- The top platform of an indoor robot; one is needed.
- Datum: its middle, x to the robot's left, y rearward.
- It lies on two steel rails, 40 mm wide, with their middles at x = ±195. M5 screws hold it at x = ±185, y = ±120.
- On top of it stand:
  - a laptop on four feet of 16 mm diameter, at x = -162 and 138, y = -2 and 133; it must not slide
  - a joystick on two M5 screws from below, at x = -134 and -90, y = -91
  - a small tray on four 2.9 mm tapping screws, at x = 42 and 170, y = -128 and -90
- Steel lugs stand on the rails from y = 150 rearward.
- Load: 1,000 N spread out, doubled for bumps.

Plywood takes wood screws anywhere, insulates the electronics and is cut on a router without tooling. A sheet of 400 x 296 mm covers all the fixing points, rests on 25 mm of each rail and ends 2 mm ahead of the lugs.

Between the rails 350 mm are free. Twice the load, spread out, gives 2,000 x 350 / 8 = 87,500 N mm. At 15 mm thickness that is 8 MPa, a fraction of what plywood bears.

The four rail screws are countersunk to 11.4 mm, so their heads lie flush; one of them is under the laptop's edge. Its feet drop into recesses 17 mm wide and 1.5 mm deep, which stop it from sliding and still let it be lifted off. The joystick's holes are 5.5 mm, and the tray's screws get 2 mm pilots against splitting. Each side edge also has a notch, 34 mm long and 14 mm deep.

The part in OpenSCAD (millimetres):

```openscad
/*
Deck, about the middle of its underside.

DECK_Y, DECK_NOTCH, DECK_BOLT_Y and the places named _AT count y from the robot's drive axle, 80 mm behind the deck's middle; the code takes DECK_Y off.
*/

$fn = 96;
eps = 0.01;

SIDES = [-1, 1];  // right, left
CLEAR_5 = 5.5;
DECK = [400, 296, 15];
DECK_Y = -80;
DECK_NOTCH = [-122, 34, 14];  // y, length, depth
DECK_NOTCH_R = 5;
DECK_BOLT_X = 185;
DECK_BOLT_Y = [-200, 40];
LAPTOP_AT = [-12, 13];
LAPTOP_FEET = [for (side = SIDES, y = [-95, 40]) [side * 150, y]];
FOOT_D = 16;
FOOT_SINK = 1.5;  // the feet stand in recesses of the deck
JOYSTICK_AT = [-112, -171];
JOYSTICK_FEET = 44;
INTERFACE_AT = [106, -189];
INTERFACE_HOLES = [for (x = SIDES, y = SIDES) [x * 64, y * 19]];

DECK_BOLTS = [for (side = SIDES, y = DECK_BOLT_Y) [side * DECK_BOLT_X, y - DECK_Y]];
DECK_JOYSTICK_HOLES = [for (side = SIDES) JOYSTICK_AT + [side * JOYSTICK_FEET / 2, -DECK_Y]];
DECK_PILOTS = [for (p = INTERFACE_HOLES) INTERFACE_AT + p - [0, DECK_Y]];
DECK_RECESSES = [for (p = LAPTOP_FEET) LAPTOP_AT + p - [0, DECK_Y]];
COUNTERSINK = 11.4;
PILOT_HOLE = 2;
RECESS_D = FOOT_D + 1;

// Plain holes at each point, from z up through the deck's top.
module drill(points, d, z = -eps) {
    for (p = points)
        translate([p.x, p.y, z])
            cylinder(d = d, h = DECK.z - z + eps);
}

// 90 degree countersinks in the deck's top.
module countersink(points, d) {
    for (p = points)
        translate([p.x, p.y, DECK.z - d / 2])
            cylinder(r1 = 0, r2 = d / 2 + eps, h = d / 2 + eps);
}

module deck_outline() {
    difference() {
        square([DECK.x, DECK.y], center = true);
        for (side = SIDES)
            translate([side * DECK.x / 2, DECK_NOTCH[0] - DECK_Y])
                offset(r = DECK_NOTCH_R)
                    square([2 * (DECK_NOTCH[2] - DECK_NOTCH_R), DECK_NOTCH[1] - 2 * DECK_NOTCH_R], center = true);
    }
}

module deck() {
    difference() {
        linear_extrude(DECK.z) deck_outline();
        drill(DECK_BOLTS, CLEAR_5);
        countersink(DECK_BOLTS, COUNTERSINK);
        drill(DECK_JOYSTICK_HOLES, CLEAR_5);
        drill(DECK_PILOTS, PILOT_HOLE);
        drill(DECK_RECESSES, RECESS_D, DECK.z - FOOT_SINK);
    }
}

deck();
```
